- This flange carries a robot joint's torque from its output bearing into the next link: 160 Nm at the drive's peak, 278 Nm in a brake stop.
- Datum: the bearing's front face, with the joint behind it. Angles run clockwise, seen from the front.
- Bearing ring: 20 mm bore, free for 17 mm behind the datum; twelve M4 threads on a 46 mm circle from 0°; three 4 mm dowels on that circle at 15°, 135° and 285°, standing 6 mm proud.
- Next link: 96 H6 socket, its mouth level with the datum, 10.5 mm deep. Sixteen radial M4 screws, the first at 11.25°, 5.25 mm in front of the datum, 4 kN each. Key pin 3 mm, at 0°, 3 mm in front.
- A 17 mm steel tube, pressed in, runs back through the joint and must stay true.
- A rubber cable grip, 17 mm across and 3 mm deep, is squeezed from the front by a follower on two M2 screws, 26 mm circle, 90° and 270°.
- 600 a year.

Sixteen loaded threads in a light part call for 7075-T6. It is turned, so that pilot, spigot and tube bore run true to each other, then drilled, tapped and reamed.

The web is 6 mm thick. Twelve M4 screws of grade 12.9 at 4.5 Nm clamp with about 67 kN, and friction holds 67 kN x 0.15 x 23 mm = 230 Nm. That covers the drive's peak. The dowels take what a brake stop asks beyond it; their holes are 4.1 mm, so that only the 19.96 mm hub centres the flange.

The rim is 95.99 h6 and 12 mm thick, which gives the radial screws 9 mm of thread. Inside it a 72 mm well leaves the screw heads free.

The hub reaches 16 mm back and holds the tube over 18 mm. A ridge 1 mm thick, bored 13.5 mm, stops the tube on one side and the rubber grip on the other.

The part in FreeCAD (millimetres):

```python
"""Shoulder output flange. The bearing's front face, the datum, is at z = -3; z runs back into the joint."""

import FreeCAD as App
import Part
from FreeCAD import Vector

PILOT = 0.04
SPIGOT_PLAY = 0.01  # H6 and h6, between the links; each is gauged
DOWEL_PLAY = 0.1  # of the output bearing's three dowels in the flange, which its pilot alone centres
LEAD = 0.5  # lead-in chamfer
BREAK = 0.3
PITCH = {2: 0.4, 2.5: 0.45, 3: 0.5, 4: 0.7, 5: 0.8, 6: 1, 8: 1.25}
CLEAR = {2: 2.4, 2.5: 2.9, 3: 3.4, 4: 4.5, 5: 5.5, 6: 6.6, 8: 9, 10: 11}

SLEEVE_M = 2
gap = 3
spigot, lap, rim_m, rim_count = 96, 10.5, 4, 16  # in J1 and J2, whose wide necks must be thin sockets too
flange_thickness, flange_well = 6, 72
hub_length, tube, cable_bore, sleeve_circle = 16, 17, 13, 26
out_m, out_count, out_circle = 4, 12, 46
out_pin, out_pin_angles = (4, 12), (15, 135, 285)
PIN, PIN_LENGTH, PIN_PROUD, PIN_DROP = 3, 6, 2, 3  # the dowel that clocks each spigot


def half_section(*corners):
    """The sketch of a turned piece from its corners (diameter, z); a third number chamfers that corner."""
    plain = [Vector(c[0] / 2, 0, c[1]) for c in corners]
    points = []
    for k, corner in enumerate(corners):
        if len(corner) > 2:
            for n in (plain[k - 1], plain[(k + 1) % len(plain)]):
                points.append(plain[k] + (n - plain[k]).normalize() * corner[2])
        else:
            points.append(plain[k])
    return Part.Face(Part.makePolygon(points + [points[0]]))


def spread(count, start=0):
    return [start + 360 * k / count for k in range(count)]


def turned(place, angles):
    return [App.Placement(Vector(0, 0, 0), App.Rotation(Vector(0, 0, 1), a)) * place for a in angles]


def on_face(circle, angles, z):
    """Places on a bolt circle; each one's z points out of the face."""
    return turned(App.Placement(Vector(circle / 2, 0, z), App.Rotation(Vector(1, 0, 0), 180)), angles)


def on_rim(d, angles, z):
    """Places round a cylinder; each one's z points outward."""
    return turned(App.Placement(Vector(d / 2, 0, z), App.Rotation(Vector(0, 1, 0), 90)), angles)


def drill(places, d, depth, pitch=0):
    """The cutters of a hole pattern. A blind thread's core hole goes two pitches deeper."""
    air = 0.1
    hole = Part.makeCylinder(d / 2, depth + air, Vector(0, 0, -depth))
    if pitch:
        core = Part.makeCylinder((d - pitch) / 2, 2 * pitch, Vector(0, 0, -depth - 2 * pitch))
        hole = hole.fuse(core)
    return [hole.transformed(p.toMatrix()) for p in places]


rim, hub, low, top, face = spigot - SPIGOT_PLAY, 20 - PILOT, -gap - lap, hub_length - gap, -gap - flange_thickness
through = flange_thickness + 1

flange = half_section(
    (tube, face, BREAK), (flange_well, face), (flange_well, low, LEAD), (rim, low, LEAD),
    (rim, -gap, BREAK), (hub, -gap), (hub, top, BREAK), (tube, top, BREAK),
    (tube, face + 4), (cable_bore + 0.5, face + 4), (cable_bore + 0.5, face + 3), (tube, face + 3),
).revolve(Vector(0, 0, 0), Vector(0, 0, 1), 360)

holes = []
# output screw holes
holes += drill(on_face(out_circle, spread(out_count), face), CLEAR[out_m], through)
# sleeve screw threads
holes += drill(on_face(sleeve_circle, spread(2, 90), face), SLEEVE_M, through)
# dowel holes
holes += drill(on_face(out_circle, out_pin_angles, face), out_pin[0] + DOWEL_PLAY, through)
# rim screw threads
holes += drill(on_rim(spigot, spread(rim_count, 180 / rim_count), -gap - lap / 2), rim_m, 2 * rim_m + 1, PITCH[rim_m])
# key pin hole
holes += drill(on_rim(spigot, [0], -gap - PIN_DROP), PIN, PIN_LENGTH - PIN_PROUD)

result = flange.cut(holes)
Part.show(result)
```
